- Turns a gearmotor's torque into the push and pull of a rod; 144 a year, one kind for all positions.
- Datum: shaft axis, z 0 at the start of the shaft's seat, ball along +x.
- Shaft: 20 mm, seat 22 mm long, with a 6 × 6 × 18 key on the +x side. The torque reverses, and the crank must come off with hand tools.
- Ball joint: centre at x 52, z 63. Its M12 stud has 18 mm of thread and a 17 mm hexagon that seats 22 mm behind the ball's centre. From +z the stud leans 5° toward −y and 2° toward +x.
- A plate lies parallel to the shaft, 70 mm from its axis. After a fault the crank may turn right round above it.
- Peak load: 157 N m, or 3.0 kN at the ball. Dry indoor air.

A reversing load on a keyed shaft soon works loose if there is play. So the hub is slit through its tail and an M8 screw draws it shut on the shaft, beside the key. One screw also frees it.

I mill it from C45 flat bar. The arm is 22 mm thick to match the seat and 36 mm wide at the hub. The far end is rounded to a 15 mm radius, so it passes the plate with 70 − 52 − 15 = 3 mm. With 3.0 kN behind it, that gap crushes a finger, and nothing guards the crank. A finger needs 25 mm, and the throw alone leaves 70 − 52 = 18 mm, so no shape of the crank's end cures this. I ask the platform's designer for a fence 2 m high, 1 m clear of all that moves and with no opening over 100 mm, through which an arm reaches 850 mm. Its gate must cut the motors and close their brakes as it opens, so that the cranks stand still within 0.6 s, before a hand at 1.6 m/s has crossed that metre. They may start again only on a separate command, after a reset from outside, at a spot from which one sees that nobody is within. The platform must not run before fence and gate are in place.

The ball stands well forward, so a 24 mm boss carries the stud's seat out to it. At the boss's root the lever is 63 − 22 = 41 mm: 3.0 kN gives 123 N m, and with the leaning M12 hole taken out the section sees about 125 MPa. C45 bears that well.

The seat is milled on an angle plate to the stud's lean. The crank is blackened, which adds no thickness that matters to the seat or the bore.

CAD program (build123d, mm):

```python
"""Crank. Keyed, and drawn shut on the shaft by a screw across the slit in its tail. Its rear face lies on z = 0."""

from build123d import *

THROW, BALL_OUT = 52, 75  # the crank's radius, with which the rod's 32 mm eye passes the plate by 2 mm, and the ball's distance from the gearmotor's nose, which lies CRANK_Z behind z = 0
STUD_D = 12
STUD_SEAT = 22
STUD_THREAD = 18
CRANK_STUD_LEAN = (5, 2)
CRANK_Z, CRANK_T, CRANK_W, CRANK_TAIL, CRANK_END_D, CRANK_BOSS_D = 12, 22, 36, 28, 30, 24
CRANK_SLIT, CRANK_SCREW_X = 2, -19
BRAKE_BORE = 14
KEYS = {"crank": (6, 18, 20, 23), "output wheel": (6, 18, 22, -68), "first wheel": (4, 12, 12, -95.5), "brake": (5, 16, BRAKE_BORE, -283)}  # width, length, shaft, middle
KEY_DEPTHS = {4: (2.5, 1.8), 5: (3, 2.3), 6: (3.5, 2.8)}  # DIN 6885: in the shaft, in the hub
PITCH = {2.5: 0.45, 3: 0.5, 4: 0.7, 5: 0.8, 6: 1, 8: 1.25, 10: 1.5, 12: 1.75, 16: 1.5}
TAP_DRILL = {2.5: 2.05, 3: 2.5, 4: 3.3, 5: 4.2, 6: 5, 8: 6.8, 10: 8.5, 12: 10.2, 16: 14.5}
CLEAR = {2.5: 2.7, 3: 3.4, 4: 4.5, 5: 5.5, 6: 6.6, 8: 9, 10: 11}
LOW, HIGH = (Align.CENTER, Align.CENTER, Align.MIN), (Align.CENTER, Align.CENTER, Align.MAX)


def facing(origin, way):
    """A place whose Z points along way."""
    return Location(Plane(origin, z_dir=way))


def turned(half_section):
    """A solid of revolution about Z from (radius, z) corners."""
    with BuildPart() as part:
        with BuildSketch(Plane.XZ):
            Polygon(*half_section, align=None)
        revolve(axis=Axis.Z)
    return part.part


def tapped_hole(d, depth):
    """A blind thread down from z = 0; the tap drill goes three pitches further."""
    core, drilled = TAP_DRILL[d] / 2, depth + 3 * PITCH[d]
    return turned([(0, 0), (d / 2, 0), (d / 2, -depth), (core, -depth), (core, -drilled), (0, -drilled - 0.6 * core)])


def seat(d, depth, lead=0.5):
    """A bore down from z = 0 with a lead-in."""
    return turned([(0, 0), (d / 2 + lead, 0), (d / 2, -lead), (d / 2, -depth), (0, -depth)])


def hub_keyway(key, corner=0):
    """The slot for a key in its hub, on the +X side."""
    width, _, shaft, _ = KEYS[key]
    with BuildSketch() as slot:
        Rectangle(shaft / 2 + KEY_DEPTHS[width][1], width, align=(Align.MIN, Align.CENTER))
        if corner:
            fillet(slot.vertices().group_by(Axis.X)[-1], corner)
    return slot.sketch


def crank_outline():
    with BuildSketch() as outline:
        with BuildLine():
            Polyline((THROW, CRANK_END_D / 2), (CRANK_W / 2, CRANK_W / 2), (-CRANK_TAIL, CRANK_W / 2), (-CRANK_TAIL, -CRANK_W / 2), (CRANK_W / 2, -CRANK_W / 2), (THROW, -CRANK_END_D / 2))
            ThreePointArc((THROW, -CRANK_END_D / 2), (THROW + CRANK_END_D / 2, 0), (THROW, CRANK_END_D / 2))
        make_face()
        chamfer(outline.vertices().group_by(Axis.X)[0], 2)
    return outline.sketch


CRANK_BALL = Pos(THROW, 0, BALL_OUT - CRANK_Z) * Rot(*CRANK_STUD_LEAN, 0)
CRANK_SEAT, CRANK_BOSS_H = CRANK_BALL * Pos(0, 0, -STUD_SEAT), BALL_OUT - CRANK_Z - STUD_SEAT + 1.5  # the stud's seat, and the boss before that is milled

with BuildPart() as crank:
    extrude(crank_outline(), CRANK_T)
    with Locations((THROW, 0)):
        Cylinder(CRANK_BOSS_D / 2, CRANK_BOSS_H, align=LOW)
    split(bisect_by=Plane(CRANK_SEAT), keep=Keep.BOTTOM)
    with Locations(facing((0, 0, 0), (0, 0, -1))):
        add(seat(KEYS["crank"][2], CRANK_T), mode=Mode.SUBTRACT)
    extrude(hub_keyway("crank"), CRANK_T, mode=Mode.SUBTRACT)
    with Locations(CRANK_SEAT):
        add(tapped_hole(STUD_D, STUD_THREAD + 3), mode=Mode.SUBTRACT)
    Box(CRANK_TAIL, CRANK_SLIT, CRANK_T, align=(Align.MAX, Align.CENTER, Align.MIN), mode=Mode.SUBTRACT)
    with Locations(facing((CRANK_SCREW_X, 0, CRANK_T / 2), (0, 1, 0))):
        Cylinder(CLEAR[8] / 2, CRANK_W / 2, align=LOW, mode=Mode.SUBTRACT)
        Cylinder(8 / 2, CRANK_W / 2, align=HIGH, mode=Mode.SUBTRACT)

result = crank.part
```
